A servo motor's front bearing must not move endways, in use or when the parcel is dropped. This part holds its outer ring in the front shield.

Take the bearing's rear face as z 0, with z rearward and the shaft as axis. The outer ring is 52 mm outside and 45 mm inside; the inner ring, 33.6 mm outside, turns with the shaft and must stay free. The shield offers three M4 threads at radius 31 mm, at 90°, 210° and 330°, in bosses that end at z −0.25. Inside radius 40 mm the windings start at z 6, and screw heads must fit in front of them.

Thrust is 343 N rearward in use, and 834 N in a drop. The space is dry. 12,000 a year.

A flat ring does this, so I blank it from 2 mm DC01 in a compound die, tumble off the burrs and zinc plate it.

The 44 mm bore covers the whole face of the outer ring and stays 5.2 mm clear of the inner ring all round. The outside is 73 mm, which leaves 3.25 mm of metal beyond each 4.5 mm screw hole.

The bosses end 0.25 mm short of the bearing's face. The plate therefore lands on the bearing first, and the screws pull it down like a stiff spring, so the ring is clamped whatever the small errors in depth. In a drop each screw carries 834 / 3 = 278 N, which is light work for an M4. The thin plate also leaves room for low screw heads in front of the windings.

The model, in CadQuery:

```python
"""Bearing retainer."""

import math
import cadquery as cq

RETAINER_R, RETAINER_ANGLES = 31, (90, 210, 330)
RETAINER_OD = 73
RETAINER_ID = 44
RETAINER_T = 2
CLEAR = {3: 3.4, 4: 4.5}


def polar(r, angle):
    return r * math.cos(math.radians(angle)), r * math.sin(math.radians(angle))


def plain_ring(od, bore, length):
    return cq.Workplane("XY").circle(od / 2).circle(bore / 2).extrude(length)


RETAINER_SCREWS = [polar(RETAINER_R, a) for a in RETAINER_ANGLES]

retainer = plain_ring(RETAINER_OD, RETAINER_ID, RETAINER_T).cut(
    cq.Workplane("XY")
    .pushPoints(RETAINER_SCREWS)
    .circle(CLEAR[4] / 2)
    .extrude(RETAINER_T)
)

result = retainer
```
